Shaft of a servo motor with brake and encoder. All positions are from the flange face, output end positive.

- Output: 24 k6 x 50 with its shoulder at 0, key 8 x 7 x 40, M8 centre thread.
- Seal: runs on 30 mm, -1.5 to -7.5.
- Front bearing: 30 x 62 x 16, -11 to -27, pushed rearward by 150 N.
- Rotor: bore 30, -34 to -122, pressed on from the rear; a 4.9 x 1.6 tab in its bore sets its angle.
- Brake hub: bore 25, -127 to -153, key 8 x 7 x 20, with a 0.5 mm shim in front.
- Rear bearing: 20 x 47 x 14, -169.25 to -183.25, held by a circlip.
- Encoder: taper 1:10, 11 mm at -188.5, 10 long, M4 thread.
- Loads: 32 N m peak; 800 N radial at +25; brake 15 N m; 6,000 rpm.
- 5,000 a year.

Rotor, hub, rear bearing and encoder all go on from the rear, so the diameters fall in that order: 30, 25, 20 and the 11 mm taper. A 37 mm collar between -27 and -34 is the shoulder for the front bearing on one side and the rotor on the other.

C45 is strong enough. In the relief at the output's shoulder, 23.4 mm across, 800 N x 25 mm gives 16 MPa in bending and 32 N m gives 13 MPa in torsion. C45 also hardens, which the seal's track needs.

The shaft is turned between chuck and centre. The seal's track is then induction hardened to 55 HRC or more, as the lip runs on it at 9.4 m/s, and last all seats and the taper are ground. Each ground shoulder has a relief 2 mm wide and 0.3 deep for the wheel's edge. The rotor seat is 30.05 mm and the hub's 25.03 mm, for press fits. A groove 5 wide and 2 deep along the rotor seat takes the tab.

The model, in CadQuery:

```python
"""Shaft."""

import math
import cadquery as cq

FLANGE_T = 14
HOUSING_L = 114
BRAKE_HOUSING_L = 37
X_HOUSING = -FLANGE_T
X_BRAKE_HOUSING = X_HOUSING - HOUSING_L
X_SHIELD = X_BRAKE_HOUSING - BRAKE_HOUSING_L
SPRING_FLOOR = -9
FRONT_BEARING, REAR_BEARING = (30, 62, 16), (20, 47, 14)  # 6206 and 6204
SPRING_ROOM = 2
X_FRONT_BEARING = SPRING_FLOOR - SPRING_ROOM
X_COLLAR = X_FRONT_BEARING - FRONT_BEARING[2]
BOSS_Z = -18
BEARING_PROUD = 0.25  # the rear bearing stands out of its seat in the housing by this much, so that a plate can clamp its outer ring
BEARING_FLOOR = BOSS_Z + REAR_BEARING[2] - BEARING_PROUD
END_D, END_L, END_TAP = 24, 50, 19
END_FIT = 0.01  # to the middle of k6
KEY_W, KEY_H, KEYWAY_DEPTH, END_KEY_L, HUB_KEY_L = 8, 7, 4, 40, 20  # both keyways open toward +X
KEYWAY_W = KEY_W - 0.03  # P9, the tight seat
COLLAR_D, ROTOR_BORE, HUB_BORE, NECK_D = 37, 30, 25, 24.8
BEARING_FIT, ROTOR_FIT, HUB_FIT = 0.01, 0.05, 0.03  # interference
GROOVE_W = 5
GROOVE_DEPTH = 2
CLIP_GROOVE_D = 19
CLIP_GROOVE_W = 1.3
TAPER_D, TAPER_L, TAPER, TAPER_NECK_D, TAPER_TAP = 11, 10, 1 / 10, 10.4, 11.5
RELIEF_W, RELIEF_DEPTH = 2, 0.3  # at each ground seat's shoulder
CENTRES = {8: 2.2, 4: 1}  # depth of the 60 degree centre at each thread
X_STACK = -38
PLATE_T = 4
X_ROTOR_SEAT = X_STACK + PLATE_T
X_HUB = -127
HUB_L = 26
SHIM = (25.1, 35, 0.5)  # DIN 988, picked in steps of 0.1 to set the brake's gap
X_HUB_SHOULDER = X_HUB + SHIM[2]
X_REAR_BEARING, X_BOSS = X_SHIELD + BEARING_FLOOR, X_SHIELD + BOSS_Z
X_BEARING_BACK = X_REAR_BEARING - REAR_BEARING[2]
X_JOURNAL_END, X_TAPER = X_BOSS - 3.5, X_BOSS - 5.5
X_SHAFT_END = X_TAPER - TAPER_L
METRIC = {2: (0.4, 3.8, 2, 1.5), 2.5: (0.45, 4.5, 2.5, 2), 3: (0.5, 5.5, 3, 2.5), 4: (0.7, 7, 4, 3), 5: (0.8, 8.5, 5, 4), 8: (1.25, 13, 8, 6)}
DRILL_POINT = 140


def tan(degrees):
    return math.tan(math.radians(degrees))


def turned(points):
    """A round shape from its half section (r, z)."""
    return cq.Workplane("XZ").polyline(points).close().revolve(360, (0, 0, 0), (0, 1, 0))


def tap_drill(size, thread):
    """Diameter and depth of the hole under a thread of that length."""
    pitch = METRIC[size][0]
    return round(size - pitch, 1 if size > 3 else 2), round(thread + 1.6 * pitch, 1)


def centre_depth(size):
    return tap_drill(size, 0)[0] / 2 / tan(30) + CENTRES[size]


def tapped(size, thread):
    """A tapped blind hole from z = 0 down, with its centre and the drill's point."""
    d, depth = tap_drill(size, thread)
    centre = centre_depth(size)
    return turned([
        (0, 0), (centre * tan(30), 0), (size / 2, size / 2 / tan(30) - centre),
        (size / 2, -thread), (d / 2, -thread),
        (d / 2, -depth), (0, -depth - d / 2 / tan(DRILL_POINT / 2)),
    ])


def groove(r, floor, z, width):
    return [(r, z - width / 2), (floor, z - width / 2), (floor, z + width / 2), (r, z + width / 2)]


END_SEAT = (END_D + END_FIT, 0, END_L, (1, 1))
FRONT_SEAT = (FRONT_BEARING[0] + BEARING_FIT, X_COLLAR, 0, (0.7, 2))
ROTOR_SEAT = (ROTOR_BORE + ROTOR_FIT, X_ROTOR_SEAT, X_HUB_SHOULDER, (0.5, 1.5))
HUB_SEAT = (HUB_BORE + HUB_FIT, X_HUB_SHOULDER, X_HUB - HUB_L, ((HUB_BORE + HUB_FIT - NECK_D) / 2, 1))
REAR_SEAT = (REAR_BEARING[0] + BEARING_FIT, X_REAR_BEARING, X_JOURNAL_END, (0.4, 1))
END_KEY_Z, HUB_KEY_Z = END_L / 2 + 1, X_HUB - HUB_L / 2 - 1


def journal(d, shoulder, end, lead_in):
    """Contour (r, z) of a seat from its shoulder: relief groove, seat, lead-in."""
    way, r = math.copysign(1, end - shoulder), d / 2
    relief = round(r - RELIEF_DEPTH, 1)
    return [(relief, shoulder), (relief, shoulder + way * RELIEF_W), (r, shoulder + way * RELIEF_W), (r, end - way * lead_in[1]), (r - lead_in[0], end)]


def slot(floor, z, length, width, height):
    """A cutter for a slot along the shaft, from its floor toward +X."""
    return cq.Workplane("YZ", origin=(floor, 0, z)).slot2D(length, width, 90).extrude(height)


def make_shaft():
    collar = COLLAR_D / 2
    *rear, rear_end, rear_chamfer = journal(*REAR_SEAT)
    clip = reversed(groove(REAR_SEAT[0] / 2, CLIP_GROOVE_D / 2, X_BEARING_BACK - CLIP_GROOVE_W / 2, CLIP_GROOVE_W))
    contour = [(0, END_L), *reversed(journal(*END_SEAT)), *reversed(journal(*FRONT_SEAT)),
               (collar, X_COLLAR), (collar, X_ROTOR_SEAT), *journal(*ROTOR_SEAT), *journal(*HUB_SEAT),
               (NECK_D / 2, X_REAR_BEARING), *rear, *clip, rear_end, rear_chamfer,
               (TAPER_NECK_D / 2, X_JOURNAL_END), (TAPER_NECK_D / 2, X_TAPER),
               (TAPER_D / 2, X_TAPER), ((TAPER_D - TAPER * TAPER_L) / 2, X_SHAFT_END), (0, X_SHAFT_END)]
    return (
        turned(contour)
        .cut(slot(END_D / 2 - KEYWAY_DEPTH, END_KEY_Z, END_KEY_L, KEYWAY_W, KEY_H))
        .cut(slot(HUB_BORE / 2 - KEYWAY_DEPTH, HUB_KEY_Z, HUB_KEY_L, KEYWAY_W, KEY_H))
        .cut(slot(ROTOR_BORE / 2 - GROOVE_DEPTH, (X_STACK + X_HUB) / 2, X_STACK - X_HUB + GROOVE_W, GROOVE_W, GROOVE_DEPTH + 1))
        .cut(tapped(8, END_TAP).translate((0, 0, END_L)))
        .cut(tapped(4, TAPER_TAP).rotate((0, 0, 0), (1, 0, 0), 180).translate((0, 0, X_SHAFT_END)))
    )


result = make_shaft()
```
